The links of a robot arm swing on short pins, one at each side of each pivot. Design that pin. Distances are from the face of the fixed pad that carries it, positive outward.

- The pad has a 15.0 mm bore, 6.5 mm deep, and behind it an M5 thread 7.5 mm long.
- A spacer ring with a 15.1 mm bore fills 0 to 4 mm.
- The bearing's inner ring, 15 mm bore and 20.4 mm outside, lies from 4 to 13 mm. The pin must clamp ring and spacer against the pad.
- Round the outside is a cover ring with a 27 mm hole, whose face is at 16 mm. Nothing may stand out beyond it.
- Worst load: 3.6 kN across the pin, at the bearing's middle. The link swings ±40°; the pin stands still.
- It must come out from outside, for service.
- Dry room; 160 a year.

The pin is a stub that carries 3.6 kN at 8.5 mm from the pad: 31 Nm of bending. I make it hollow, with an M5 screw down the middle, so that one screw both holds the stub and clamps the bearing. The journal is 14.98 mm with a 5.5 mm hole. At the pad's face that gives 31,000 / 324 mm³ = 96 MPa, under half of what 303 stainless yields at.

The journal enters the pad by 6 mm, so the bore takes the side load and the screw only pulls. The bore is 6.5 mm deep; the 0.5 mm left makes sure that the stub seats on the bearing and not on the bottom.

A 20 mm head, 3 mm thick, bears on the inner ring and ends flush with the cover's face at 16 mm. The screw's head sinks into a 9 mm counterbore, 5 mm deep. A 25 mm screw then fills the whole thread. All of it is turned from bar.

The part in OpenSCAD (millimetres):

```openscad
// Pivot stub. Its axis is z, outward is +z, and the pad's face is at z = 60.

$fn = 96;

PRESS = 0.02;  // the journal is this much under its hole
LEAD_IN = 0.5;
PIVOT_BEARING = [15, 32, 9];
PAD_Y = 60;
EAR_OUT = 73;
CAP_T = 3;
STUB_HEAD = 20;
STUB_DEPTH = 6;
CLEARANCE = 5.5;  // M5
STUB_TOP = EAR_OUT + CAP_T;

// Its screw clamps the bearing's inner ring and the spacer onto the fixed pad.
module stub_profile() {
    journal = (PIVOT_BEARING[0] - PRESS) / 2;
    head = STUB_HEAD / 2;
    foot = PAD_Y - STUB_DEPTH;
    polygon([
        [CLEARANCE / 2, foot],
        [journal - LEAD_IN, foot],
        [journal, foot + LEAD_IN],
        [journal, EAR_OUT],
        [head, EAR_OUT],
        [head, STUB_TOP - LEAD_IN],
        [head - LEAD_IN, STUB_TOP],
        [4.5, STUB_TOP],
        [4.5, STUB_TOP - 5],
        [CLEARANCE / 2, STUB_TOP - 5]
    ]);
}

rotate_extrude() stub_profile();
```
